A robot's turret spindle turns in two ball bearings, 25 × 47 × 12, whose inner rings slide on a 24.99 mm journal. A nut below pulls the spindle's shoulder down on them. Something has to keep the two inner rings apart, so the nut can be tightened fully without loading the balls.

With the lower bearing's underside as zero, the bearings fill 0 to 12 and 47 to 59. The stationary housing between them has a 42 mm bore, whose ends are the shoulders that the outer rings are pressed against. The inner rings' end faces reach to about 32 mm diameter; beyond that come the seals, which mustn't be touched. The piece turns with the spindle and carries only the nut's clamping force. It's greased and dry inside. 30 a year.

This is a sleeve, and its length does the work: 47 − 12 = 35 mm, with both ends faced square, because a tilted face would tilt the rings. The housing's shoulders hold the outer rings 35 mm apart too, and a shorter sleeve would let the nut load the balls. So it's faced to the length measured between those shoulders, or up to 0.02 mm over, never under.

The outside is 30 mm. With the edges broken 0.4 mm, that bears on nearly half of the rings' faces, stays 1 mm inside their edge all round and leaves 6 mm to the housing. The bore is 25.1 mm, loose on the journal, since the sleeve has nothing to centre and should drop on by hand.

Inside the broken edges the end area is π/4 × (29.2² − 25.9²) = 143 mm², so each kilonewton from the nut makes only 7.0 MPa. Strength is no issue; stiffness and true faces are. C45 bar gives both, at little cost. It's turned and bored on the bar, then faced to length.

The model, in OpenSCAD:

```openscad
// Turret spacer.

$fn = 96;

b6005_bore = 25;
b6005_width = 12;
turret_bearings = [0, 47];

start = b6005_width;
end = turret_bearings[1];
outside = 30;
inside = b6005_bore + 0.1;
chamfer = 0.4;

// The turned piece's half section, with its edges broken.
module half_section() {
    polygon([
        [outside / 2 - chamfer, start],
        [outside / 2, start + chamfer],
        [outside / 2, end - chamfer],
        [outside / 2 - chamfer, end],
        [inside / 2 + chamfer, end],
        [inside / 2, end - chamfer],
        [inside / 2, start + chamfer],
        [inside / 2 + chamfer, start]
    ]);
}

rotate_extrude() half_section();
```
